In a stepper motor's stator, each winding slot needs a barrier between the enamelled wire and the sharp edges of the steel sheets.

- The slot lies between two poles 9 mm wide and 45° apart. Measured along a pole from the motor's axis, it runs from 26.4 mm (back of the pole's shoe) to 34.6 mm.
- Its floor is rounded to 9 mm and its other corners to 0.5 mm.
- The mouth toward the bore is 2.6 mm wide and must stay open for a flat 2 mm winding needle.
- The stack is 118 mm long. At each end, moulded bridges lift the turns 3.2 mm above the steel.
- The wire needs as much of the slot as it can get: seven rows at 1.1 mm pitch along each pole.
- Supply 60 V AC; insulation class B, 130 °C.
- Eight to a motor, 96,000 a year. It goes in from the end before winding.

Seven rows at 1.1 mm take 7.7 mm of the slot's 8.2 mm, which leaves 0.25 mm at each end of the row. That sets the thickness. A moulded liner that thin and 122 mm long would be hard to fill, so this one is cut from oriented polyester film and folded hot.

- The film follows the whole slot in one piece, so no seam faces the steel.
- Its folds have a 0.55 mm outer radius, just over the slot's 0.5 mm corners, so it can lie flat against the walls.
- Two lips cover the backs of the pole shoes and stop at the edges of the mouth. The opening between them is about 2.6 mm, and the needle passes.
- It stands 2 mm out of each end of the stack. That covers the edge of the last sheet and stays below the turns, which cross at 3.2 mm.

The model, in build123d:

```python
"""Slot liner."""

import math
from build123d import *

SHEET = 0.5
STATOR_SHEETS = 236
STACK_L = STATOR_SHEETS * SHEET
POLES = 8
POLE_W = 9
SHOE_Y = 26.4
YOKE_Y = 34.6
YOKE_R = 9
LINER_T = 0.25
LINER_R = 0.3
LINER_LIP = 5
LINER_PROUD = 2  # past each end of the stack, lapping the insulator
LINER_L = STACK_L + 2 * LINER_PROUD
POLE_ANGLE = 360 / POLES


def section(corners, plane=Plane.XY):
    """A face through corners (x, y) or (x, y, radius)."""
    with BuildSketch() as face:
        Polygon(*[corner[:2] for corner in corners], align=None)
        for x, y, radius in [corner for corner in corners if len(corner) > 2]:
            fillet(face.vertices().sort_by_distance((x, y, 0))[0], radius)
    return plane * face.sketch


def slot_side(x, y):
    """A point beside a pole, seen from the slot between that pole and the next: y runs up the middle of the slot."""
    point = Vector(-x, y).rotate(Axis.Z, -POLE_ANGLE / 2)
    return point.X, point.Y


def liner_corners(inset):
    """The liner's fold line by line, inset from the iron; each corner with its radius."""
    fold = LINER_R + LINER_T - inset
    right = [slot_side(POLE_W / 2 + LINER_LIP, SHOE_Y + inset), (*slot_side(POLE_W / 2 + inset, SHOE_Y + inset), fold), (*slot_side(POLE_W / 2 + inset, YOKE_Y - inset), fold)]
    return [*right, (0, (YOKE_Y - inset) / math.cos(math.radians(POLE_ANGLE / 2)), YOKE_R - inset), *[(-x, *rest) for x, *rest in reversed(right)]]


with BuildPart() as liner:
    extrude(section(liner_corners(0) + liner_corners(LINER_T)[::-1]), amount=LINER_L, dir=(0, 0, 1))

result = liner.part
```
